- Supports a chassis top plate beside a swivelling wheel module, one rib on each side of the swivel axis.
- Datum: x from the swivel axis along the rib, depth from the top plate's underside.
- The rib's middle plane lies 205 mm from the axis. Walls to weld to stand at x ±359.
- A 10 mm thick stiffener stands on top of the plate in the same plane: 80 mm high to x ±145, falling to 10 mm at ±265.
- A sensor drive turns with the module. It sweeps a radius of 234 mm and comes up to 29 mm below the plate.
- Wheels and electronics can rise to 78 mm below the plate.
- Load: 17.7 kN upward, entering over x ±190.
- Dry hall, 320 needed a year.

17.7 kN has to reach two walls 718 mm apart, past a part that sweeps under the middle. I cut the rib from 10 mm S355 plate by laser, since the whole shape is in its outline.

It is 70 mm deep where it can be, which leaves 8 mm over the wheels. At x = 190 the moment is 8.85 kN x 169 mm = 1.5 kN m; the rib alone would see 183 MPa there, before the top plate and stiffener help.

Over about the middle 250 mm it is waisted to 22 mm, 7 mm clear of the sensor drive. The stiffener above carries the bending across that waist. The full depth starts again at about x = 190, outside the sweep.

Toward the walls the moment fades, so the depth tapers to 30 mm. Radii of 30 mm ease each change of depth.

The part in FreeCAD (millimetres):

```python
"""Pad rib."""

import FreeCAD as App
import Part
from FreeCAD import Vector

HALF_W = 1050
SHEET = 2
LINER_IN = 57
WEB_T = 8
WEB_OUT = LINER_IN + SHEET
WEB_IN = WEB_OUT + WEB_T
INNER_W = HALF_W - WEB_IN
RIB_T = 10
MODULE_X = 624
PAD_RIB = [(140, 22), (175, 70), (275, 70), (INNER_W - MODULE_X, 30)]
edge = PAD_RIB
radius = 30

half = [*edge, (edge[-1][0], 0)]
outline = [*half[::-1], *[(-x, y) for x, y in half]]
points = [Vector(x, y, -RIB_T / 2) for x, y in outline]
profile = Part.Face(Part.makePolygon(points + points[:1]))
plate = profile.extrude(Vector(0, 0, RIB_T))

# upright edges, all but those at the two ends
corners = [
    e for e in plate.Edges
    if abs(e.CenterOfMass.z) < 0.01 and abs(e.CenterOfMass.x) < edge[-1][0] - 1
]
plate = plate.makeFillet(radius, corners)

result = plate
Part.show(result)
```
